Frame round an exchangeable tube block that reaches 100 °C. It covers the gap to the instrument and keeps the block's two screws with the block. Datum: block centre, top of its flanges; x right, y rearward; mm.
- Block: 111 × 74, top at z 28. Flanges to x ±65.5, 40 long about y −3, with M3 threads at (±61, −17), (±61, 11).
- Block screws: M4 × 12, head 7 × 4, at (±61, −3). They must lift 6 to come free, and take a hex key from above.
- Instrument's well: 136.4 × 80.4 at the bottom, 137 × 81 at its rim, z 16.5. On its floor four screw heads, 7 wide, at (±61.5, ±32), up to z 0.8.
- Ribs beside the well, which centre the lid: x ±76.2 to ±77.9, y −42 to −30, up to z 18.5.
- Lid, inside: 156 × 98 at z 16.5, leaning in by 8° at the sides, 4° elsewhere.
- Lid catches at x ±39: keep 12 wide clear back to y −46, up to z 22.5.
- Fingers must reach the block's front and rear to lift it.
- Ethanol; 1,500 yearly.

Contact with a 100 °C block rules out the common case plastics. Glass-filled PBT keeps about half its stiffness there, enough for a frame that bears no load, and stands ethanol, and the shape suits an injection mould.

- The upper rim, 152 × 94 mm, overlaps the well's edge and leans in by 4°, which keeps it at least 1 mm inside the lid. It is cored from below at the sides to keep the walls even.
- A sleeve 1.6 mm thick goes down inside the well to the flanges, with at least 0.6 mm to spare to the well's walls.
- With plain lower edges, the sleeve would pass the screw heads on the well's floor by only 0.18 mm, and the rim would pass the lid's ribs by 0.23 mm. The screws' play, 0.2 mm in this frame and 0.25 mm in the block, could use up both, and the block would then stand off its seat. So the lower edges have notches 2 mm high: through the sleeve, 9 mm wide, at each head, and in the rim's outside, 15 mm wide and 1 mm deep, at each rib. They leave about 1 mm beside the heads and 1.2 mm beside the ribs, more than the 0.45 mm of play. The rim's wall is only 2 mm thick there, so the notch goes no deeper.
- Over each block screw stands a cage, 7.8 mm wide and 11 mm high inside. The 4 mm head can rise 7 mm, enough to free the thread. It can't pass the 4.5 mm hole on top, which admits the key.
- Scallops 9.5 mm deep at front and rear bare the block for the fingers.
- Two notches clear the lid catches, and raised marks show the side of the first column.

CAD program (CadQuery, mm):

```python
"""Surround."""

import math

import cadquery as cq

TOP = 149


def pairs(*places):
    """Each place and its mirror image."""
    return [(side * x, *rest) for x, *rest in places for side in (-1, 1)]


BLOCK_TOP = 160.5
BLOCK_H = 34
FLANGE = (131, 40, 6)
FLANGE_Y = -3
BLOCK_HOLES, SURROUND_HOLES = pairs((61, FLANGE_Y)), pairs((61, FLANGE_Y - 14), (61, FLANGE_Y + 14))
SURROUND, SURROUND_IN, SURROUND_TOP, SCALLOP = (152, 94), (132, 85.5), 160, (70, 9.5)
SLEEVE, SLEEVE_T, CAGE_D, CAGE_H = (131, 76.6), 1.6, 7.8, 11  # the surround's lower wall, and the cages that keep the block's screws
THIN = 2
TAB_T = 2.5
DRAFT = 4
CATCH_X = 39
CATCH_ROOM = (13, 3, 6.5)
HEAD_ROOM, HEAD_NOTCHES = (4, 9, 2), pairs((SLEEVE[0] / 2 + 0.5, -32), (SLEEVE[0] / 2 + 0.5, 32))  # through the sleeve, at the screw heads on the well's floor
RIB_ROOM, RIB_NOTCHES = (4, 15, 2), pairs((SURROUND[0] / 2 + 1, -36))  # 1 deep in the rim's outside, at the lid's ribs; the wall is 2 thick
PLATE_TOP = BLOCK_TOP - BLOCK_H


def prism(size, radius, z, height, taper=0, at=((0, 0),)):
    """A rounded rectangle, or a circle of that diameter, extruded from z at each place; with taper it narrows on its way."""
    profile = cq.Sketch().push(at)
    if radius:
        profile = profile.rect(*size[:2]).reset().vertices().fillet(radius).reset()
    else:
        profile = profile.circle(size / 2).reset()
    body = cq.Workplane("XY").placeSketch(profile).extrude(abs(height), taper=taper)
    if height < 0:
        body = body.mirror("XY")
    return body.translate((0, 0, z))


def holes(d, z, depth, at=((0, 0),)):
    return prism(d, 0, z, depth, at=at)


def grown(size, by):
    return size[0] + 2 * by, size[1] + 2 * by


top, rail = (z - PLATE_TOP - FLANGE[2] for z in (SURROUND_TOP, TOP + 0.5))

# finger room
half = SCALLOP[0] / 2
half_floor = half - SCALLOP[1] / math.tan(math.radians(35))
scallop = (
    cq.Workplane("XZ", origin=(0, SURROUND[1], 0))
    .polyline([
        (-half, top),
        (-half_floor, top - SCALLOP[1]),
        (half_floor, top - SCALLOP[1]),
        (half, top),
    ])
    .close()
    .extrude(2 * SURROUND[1])
    .edges("|Y")
    .edges("<Z")
    .fillet(25)
)

frame = (
    prism(SURROUND, 3, rail, top - rail, DRAFT)
    .cut(prism(SURROUND_IN, 1.5, top, rail + SLEEVE_T - top, 1))
    .union(prism(grown(SLEEVE, SLEEVE_T), 3, rail, -rail, 1))
    .cut(prism(SLEEVE, 1.5, rail + SLEEVE_T, -rail - SLEEVE_T, 1))
    .cut(prism((6, SURROUND_IN[1]), 1, rail, top - rail - THIN, 2, pairs((SURROUND[0] / 2 - 5, 0))))
    .cut(prism(CATCH_ROOM, 0.5, rail, CATCH_ROOM[2], 2, pairs((CATCH_X, -SURROUND[1] / 2))))
    .cut(prism(HEAD_ROOM, 0.5, 0, HEAD_ROOM[2], 2, HEAD_NOTCHES))
    .cut(prism(RIB_ROOM, 0.5, rail, RIB_ROOM[2], 2, RIB_NOTCHES))
    .union(prism((10.4, FLANGE[1]), 1, 0, TAB_T, 1, BLOCK_HOLES) if FLANGE[1] else None)
    .union(prism(10.2, 0, 0, CAGE_H + SLEEVE_T, 0.6, BLOCK_HOLES))
    .cut(prism(CAGE_D, 0, 0, CAGE_H, 0.6, BLOCK_HOLES))
    .cut(holes(4.5, CAGE_H, SLEEVE_T, BLOCK_HOLES))
    .cut(holes(3.4, 0, TAB_T, SURROUND_HOLES))
    .cut(scallop)
    .cut(prism((8, 14), 1.5, top, -3, 15, pairs((48, SURROUND[1] / 2 - 2))))
    .union(prism((4.5, 17), 2, top - 1, 5, 8, [(-SURROUND_IN[0] / 2 - 2.5, -24)]))  # marks the side of column 1
    .union(prism((7, 7), 2, top - 1, 2.5, 8, [(-SURROUND_IN[0] / 2 - 4, -39)]))
)

result = frame
```
